A glass code disc and a small ring magnet have to turn with a motor shaft, at a gap set during assembly. Datum: the end of the shaft, s = 0, positive toward the motor.

- Shaft: 5.99 mm, free from s = 0 to 14, with a flat 0.5 mm deep over the first 8 mm.
- Disc: 23 mm outside, 9 mm bore, 1 mm thick, its outer face nominally at s = 0. The optical track is at 10 mm radius and light must pass through it. The detector is 0.4 mm beyond the disc.
- Magnet: 13 mm outside, 9 mm bore, 1 mm thick, on the disc's outer face.
- The disc must be centred under a camera before it is fixed.
- An LED tower stands 6.7 mm off the axis, from s = 5.5 toward the motor.
- 3000 r/min, around 100 °C; 6,000 a year.

The disc has to run true, and its gap has to be adjustable. The hub is turned from aluminium bar, with bore, flange and disc seat cut in one clamping.

It slides on the shaft until a shim sets the 0.4 mm gap. One M3 set screw on the flat then holds it and fixes its angle. The screw sits 3 mm from the inner end, well within the flat. The barrel is 11 mm across, which gives the thread 2.5 mm of wall and clears the LED tower by 1.2 mm.

A 15 mm flange backs the glass and ends at 7.5 mm radius, inside the track, so light passes. The seat is 8.95 mm in the disc's 9 mm bore. That play lets the disc be shifted under the camera before the glue cures. The seat is 2 mm long, for disc and magnet together.

The model, in build123d:

```python
"""Disc hub. It slides on the shaft's tail to set the disc's gap; its set screw on the flat then holds and clocks it.

z = 0 is the hub's inner end, nominally at s = 8.5, and z runs away from the motor: s = 8.5 - z.
"""

from build123d import *

EDGE = 0.3  # chamfer of small seats and plain edges
REAR_BEARING = (6, 19, 6)  # the motor's 626 bearing on the same shaft: bore, outside, width; the hub has the same bore
SET_SCREW = 3
BOND = 0.05
HUB_D = 9
HUB_BARREL_D = 11
HUB_L = 9.5
HUB_SCREW_Z = 3
HUB_FLANGE_D, HUB_FLANGE_T, HUB_FLANGE_Z = 15, 1.3, 7.5
UP = (Align.CENTER, Align.CENTER, Align.MIN)


def half_section(*corners):
    """The sketch of a turned shape, from its corners (diameter, z) or (diameter, z, chamfer); a negative chamfer is a radius."""
    with BuildSketch(Plane.XZ) as section:
        with BuildLine():
            Polyline([(d / 2, z) for d, z, *_ in corners], close=True)
        make_face()
        for d, z, size in (corner for corner in corners if len(corner) == 3):
            vertex = section.vertices().sort_by_distance((d / 2, z, 0))[0]
            chamfer(vertex, size) if size > 0 else fillet(vertex, -size)
    return section.sketch


bore, seat, flange = REAR_BEARING[0], HUB_D - BOND, HUB_FLANGE_Z - HUB_FLANGE_T
with BuildPart() as hub:
    revolve(half_section((bore, 0, EDGE), (HUB_BARREL_D, 0, EDGE), (HUB_BARREL_D, flange), (HUB_FLANGE_D, flange, EDGE), (HUB_FLANGE_D, HUB_FLANGE_Z),
                         (seat, HUB_FLANGE_Z), (seat, HUB_L, EDGE), (bore, HUB_L)), Axis.Z)
    with Locations(Location((0, 0, HUB_SCREW_Z), (0, 90, 0))):
        Cylinder(SET_SCREW / 2, HUB_BARREL_D, align=UP, mode=Mode.SUBTRACT)

result = hub.part
```
